This part joins a ball stud to the underside of a platform's corner, and passes on 5,000 N in push or pull. From below comes the stud's M16 end, 21 mm long, of which the first 4 mm is a relief; its 24 mm collar seats against the part. Above lies a 4 mm steel plate with a 24.2 mm centring hole, and countersunk holes for M5 × 16 screws at 42 mm radius, ±45 and ±115 degrees from the outward direction. A stiffening bar under the same plate ends 34 mm inward of the stud's axis. Six a year, for indoor use.

The load must spread from a 24 mm collar into a thin plate. A turned disc of 6061, 100 mm in diameter and 22 mm thick, does that with little weight.

A spigot of 24 mm, 3 mm high, centres it in the plate. The M16 thread runs right through both, 25 mm in all, so the stud's 21 mm never bottoms and its collar always seats. In push the force goes through the collar, and in pull through about 15 mm of engaged thread.

Four M5 threads, 14 mm deep, take the plate's screws, which reach 12 mm in. They lie unevenly round the stud, so a 5,000 N pull puts about 1,570 N on each of the inner two. A full disc would run into the stiffening bar, so one side is milled flat at 32 mm from the axis. This leaves a 2 mm gap.

The part in build123d (millimetres):

```python
"""Head flange. Its spigot centres it in the corner plate."""

import math
from build123d import *

LEAD_IN = 0.5
PITCH = {3: 0.5, 4: 0.7, 5: 0.8, 6: 1, 8: 1.25, 10: 1.5, 12: 1.75, 16: 2}


def polar(r, angle):
    return r * math.cos(math.radians(angle)), r * math.sin(math.radians(angle))


def both_sides(points):
    return [(x, side * y) for x, y in points for side in (1, -1)]


STUD_THREAD = 16
FLANGE_D = 100
HEAD_FLANGE_H = 22
HEAD_FLANGE_SCREWS, HEAD_FLANGE_TAP, HEAD_PILOT, HEAD_PILOT_H = both_sides([polar(42, 45), polar(42, 115)]), 14, 24, 3  # the screws' heads lie flush in the corner plate
HEAD_FLANGE_FLAT = 32  # makes room for the end of a rib


def half_section(points):
    """The half section (radius, z) of a round piece; a third number is the radius of the arc that leads to that point."""
    with BuildSketch(Plane.XZ) as sketch:
        with BuildLine():
            for a, b in zip(points, [*points[1:], points[0]]):
                RadiusArc(a[:2], b[:2], -b[2]) if len(b) > 2 else Line(a[:2], b[:2])
        make_face()
    return sketch.sketch


def cutter(points):
    with BuildPart() as tool:
        revolve(half_section(points), Axis.Z)
    return tool.part


def point_of(d):
    return d / 2 * math.tan(math.radians(20))


def core_of(size, pitch=None):
    return round(size - (pitch or PITCH[size]) + 0.001, 1)


def core_depth(size, depth):
    return depth + 3 * PITCH[size]


def tapped(size, depth):
    """A blind thread, drilled three pitches deeper."""
    core, deep = core_of(size), core_depth(size, depth)
    return cutter([(0, 0), (size / 2, 0), (size / 2, -depth), (core / 2, -depth), (core / 2, -deep), (0, -deep - point_of(core))])


def at(points, z, turn=Location()):
    return [Pos(p[0], p[1], z) * turn for p in points]


def shaft_end(d, z, way, c=LEAD_IN):
    """A chamfered shaft end at z, as two points of a half section that runs upward; way is +1 for an upper end."""
    return [(d / 2, z - c), (d / 2 - c, z)] if way > 0 else [(d / 2 - c, z), (d / 2, z + c)]


def bore_end(d, z, way, c=LEAD_IN):
    """The chamfered mouth of a bore, as two points of a half section that runs downward."""
    return [(d / 2 + c, z), (d / 2, z - c)] if way > 0 else [(d / 2, z + c), (d / 2 + c, z)]


HEAD_FLANGE_TOP = HEAD_FLANGE_H + HEAD_PILOT_H
HEAD_SPIGOT = [*shaft_end(FLANGE_D, HEAD_FLANGE_H, 1), (HEAD_PILOT / 2, HEAD_FLANGE_H), *shaft_end(HEAD_PILOT, HEAD_FLANGE_TOP, 1)]

with BuildPart() as p:
    revolve(half_section([*shaft_end(FLANGE_D, 0, -1), *HEAD_SPIGOT, (STUD_THREAD / 2, HEAD_FLANGE_TOP), *bore_end(STUD_THREAD, 0, -1)]), Axis.Z)
    split(bisect_by=Plane.YZ.offset(-HEAD_FLANGE_FLAT))
    with Locations(*at(HEAD_FLANGE_SCREWS, HEAD_FLANGE_H)):
        add(tapped(5, HEAD_FLANGE_TAP), mode=Mode.SUBTRACT)

result = p.part
```
